On each side of a pool robot a round dish in the cover shows the head of the wheel's axle screw. We want a coloured cap over it, 40,000 a year, pushed on by hand at the end of the line.

Datum is the dish's flat floor, outward positive, centred on the axle. The floor is 94 across and the cover's rim stands 4.5 high around it. The screw's head sits in a 14 mm well and stays below the floor. For fastening, the floor is 3.5 thick and has two windows opposite each other, spanning radius 20.4 to 23.1 and 8.2 wide. Behind them the wheel turns, 11 below the datum. Stay within 10 of the floor, as this is the widest point of the machine. It stands still, gets scraped along pool walls and lives in sun and chlorine.

It is a visible piece in sun and chlorine, so it is ASA, moulded in its colour. Three lobes under a shallow dome, 85 across and 7 high, with a dished middle, give it its look. The wall is 1.8 mm, but thins to about 1.3 on the slope into the dished middle and to 1.1 at the edge of the boss there.

Two snap legs, 8 wide and 1.15 thick, go through the windows and catch behind the floor with 0.6 mm barbs. From the floor to the barb there are only 3.6 mm, too short to bend that far in ASA. So each leg carries on upward inside the cap as a slim post to the dome. That gives some 9 mm to flex, and the strain falls to roughly 1.7 per cent. At the dome each post is 1.9 mm thick, more than the wall it stands on, where some 1.1 is usual, so on a glossy face a sink mark would be likely to show over it. It can't be slimmer: as the cap leaves the mould, the leg and its barb, 1.75 mm together, pass through the slot that the post leaves in the core. So the mould's outer face has a matt grain, some 0.03 mm deep, to hide the two marks. Such a grain needs about 2 degrees of draft, and the cap's outer walls lean by 8.

The windows leave 1.4 mm inside the legs, enough for the barbs to pass. The barbs' backs are square: the cap holds well against scraping, but prising it off may cost a leg.

CAD program (CadQuery, mm):

```python
"""Hub cap. z points outward along the axle; the dish's floor, the brief's datum, lies at z = 41."""

from math import hypot
import cadquery as cq

RIB_ROUND = 1
COVER_WALL = 3.5
DISH_FLOOR = 41
HUB_LEG_R = 23
HUB_LEG_W = 8


def block(x0, x1, width, z0, z1, draft=0.5):
    """The outline at its full size on level z0, drawn down to level z1 and narrowing by the draft."""
    plane = cq.Plane(origin=((x0 + x1) / 2, 0, z0), xDir=(1, 0, 0), normal=(0, 0, -1))
    return cq.Workplane(plane).rect(x1 - x0, width).extrude(z0 - z1, taper=draft)


def snap_leg(r, root, catch, width, thick, barb=0.8):
    """A spring leg along z from its root down past the catch, its back at x = r, with a barb outward and a lead-in."""
    leg = block(r - thick, r, width, root, catch - 3)
    hook = (
        cq.Workplane("XZ")
        .polyline([(r - 0.6, catch - 2.9), (r + barb, catch - 0.6), (r + barb, catch), (r - 0.6, catch)])
        .close()
        .extrude(width / 2 - 0.4, both=True)
    )
    return leg.union(hook)


HUB_CAP_AT, HUB_CAP_TOP, HUB_CAP_R = DISH_FLOOR, 48, 42.5


def hub_cap_body(inset=0):
    """Three lobes under a shallow dome, with a dished middle and a round boss in it."""
    dome = [(0, 44.4), (12.4, 44.4, RIB_ROUND), (13.4, 43, RIB_ROUND), (15.5, 43, RIB_ROUND), (21, HUB_CAP_TOP, 0.6), (25, HUB_CAP_TOP), (41.5, 44.6), (45, 43.4)]
    lobe = [(20, inset - 18.5), (47, inset - 13), (47, 13 - inset), (20, 18.5 - inset), (20, inset - 18.5)]
    outline = (
        cq.Sketch()
        .circle(33 - inset)
        .push([cq.Location(cq.Vector(0, 0, 0), cq.Vector(0, 0, 1), angle) for angle in (-90, 30, 150)])
        .polygon(lobe)
        .reset()
        .circle(HUB_CAP_R - inset, mode="i")
        .clean()
    )
    body = cq.Workplane("XY", origin=(0, 0, HUB_CAP_AT - (inset > 0))).placeSketch(outline).extrude(9, taper=8)

    top = [(r, z - inset) for r, z, *_ in reversed(dome)]
    profile = cq.Sketch().polygon([(0, 36), (45, 36), *top, (0, 36)])
    for r, z, *corner in dome:
        if corner:
            nearest = cq.selectors.NearestToPointSelector((r, z - inset, 0))
            profile = profile.reset().vertices(nearest).fillet(corner[0])
    profile = profile.reset()
    return body.intersect(cq.Workplane("XZ").placeSketch(profile).revolve(360, (0, 0, 0), (0, 1, 0)))


def inside_corner(edge):
    """The edges between the walls and the dome's underside, and the upright corners at the lobes' ends."""
    p = edge.positionAt(0.5)
    r = hypot(p.x, p.y)
    underside = HUB_CAP_TOP - 1.8 - (r - 25) * (HUB_CAP_TOP - 44.6) / (41.5 - 25)
    upright = r > 39 and p.z > HUB_CAP_AT + 0.5
    return 29 < r < 41 and (abs(p.z - underside) < 0.1 or upright)


cap = hub_cap_body().cut(hub_cap_body(1.8))
cap = cap.edges().filter(inside_corner).fillet(RIB_ROUND)

# two snap legs into the side cover; the mould's outer face has a matt grain, 0.03 deep, to hide the sink marks over their posts
post = block(HUB_LEG_R - 1.25, HUB_LEG_R + 0.66, HUB_LEG_W + 0.2, HUB_CAP_TOP - 1.2, HUB_CAP_AT)
cap = cap.union(post).union(post.rotate((0, 0, 0), (0, 0, 1), 180))
cap = (
    cap.edges("|X or |Y")
    .edges(cq.selectors.BoxSelector((-30, -10, HUB_CAP_TOP - 1.9), (30, 10, HUB_CAP_TOP - 1.7)))
    .fillet(0.5)
)
leg = snap_leg(HUB_LEG_R, HUB_CAP_AT, DISH_FLOOR - COVER_WALL - 0.1, HUB_LEG_W, 1.15, 0.6)
cap = cap.union(leg).union(leg.rotate((0, 0, 0), (0, 0, 1), 180))

result = cap
```
